We need the sleeve that carries the strap wheel of a rowing drive and passes its torque to a one-way bearing. Measure along the crank axis from the strap's middle plane, outward positive.

- One-way bearing, 30 x 62 x 16, from -2 to 14. Its outer ring sits in a hub 76 mm across that ends at 14 and turns at another speed.
- Ball bearing 6004, 20 x 42 x 12, from 21 to 33, with its inner ring on the axle.
- The axle between them is 19.8 mm across. The hub's own bearing starts at -4.
- The strap wheel's 2.5 mm web seats at 26. It has a 48.2 mm centring bore and six M5 x 10 screws on a 59 mm circle.

The strap pulls 400 N at a radius of 108 mm. Dry indoor use; 10,000 a year.

The torque is 400 x 0.108 = 43 N·m. I turn the sleeve from C45 bar, because both bearing seats must run true to each other, and grind the nose and the ball bearing's seat.

The nose is 30.02 mm across for a press fit and ends at a 38 mm shoulder that locates the clutch. With its 21 mm bore it sees only about 11 MPa, and the bore clears the axle by 0.6 mm all round. At the other end a 41.98 mm seat, 12 mm deep, takes the ball bearing. A 34 mm recess behind it keeps the inner ring free.

The wheel centres on a 48 mm spigot, which leaves 3 mm of steel round the bearing. The flange is 69 mm across and 8 mm thick. The screws reach 7.5 mm into it, so they can't stick out toward the hub, which turns 4 mm away.

The part in OpenSCAD (millimetres):

```openscad
// Strap sleeve. z runs along the crank axis from the strap's middle plane, but inward: the wheel's web seats at z = -26.

$fn = 96;
eps = 0.01;

HUB_Y = [-14, 32];
HUB_STEP = 2;
SLEEVE_D = 69;
SLEEVE_Y = -26;
SLEEVE_END_Y = -33;
SLEEVE_FLANGE = 8;
SLEEVE_SPIGOT = 48;
SLEEVE_SCREW_R = 29.5;

module sleeve_taps() {
    for (a = [0 : 60 : 300])
        rotate(a)
            translate([SLEEVE_SCREW_R, 0, SLEEVE_Y - eps])
                cylinder(d = 5, h = SLEEVE_FLANGE + 2 * eps);
}

SLEEVE_OUT = [
    [15.01, HUB_STEP],
    [15.01, HUB_Y[0]],
    [19, HUB_Y[0]],
    [19, SLEEVE_Y + SLEEVE_FLANGE],
    [SLEEVE_D / 2, SLEEVE_Y + SLEEVE_FLANGE],
    [SLEEVE_D / 2, SLEEVE_Y],
    [SLEEVE_SPIGOT / 2, SLEEVE_Y],
    [SLEEVE_SPIGOT / 2, SLEEVE_END_Y]
];
SLEEVE_IN = [
    [20.99, SLEEVE_END_Y],
    [20.99, SLEEVE_END_Y + 12],
    [17, SLEEVE_END_Y + 12],
    [17, SLEEVE_END_Y + 13],
    [10.5, SLEEVE_END_Y + 13],
    [10.5, HUB_STEP]
];

// nose for the CSK 30, seat for a 6004; one stepped tool presses the CSK 30 into the hub by its outer ring, through a split plate, and the 6004 onto the axle by its inner ring
difference() {
    rotate_extrude()
        polygon(concat(SLEEVE_OUT, SLEEVE_IN));
    sleeve_taps();
}
```
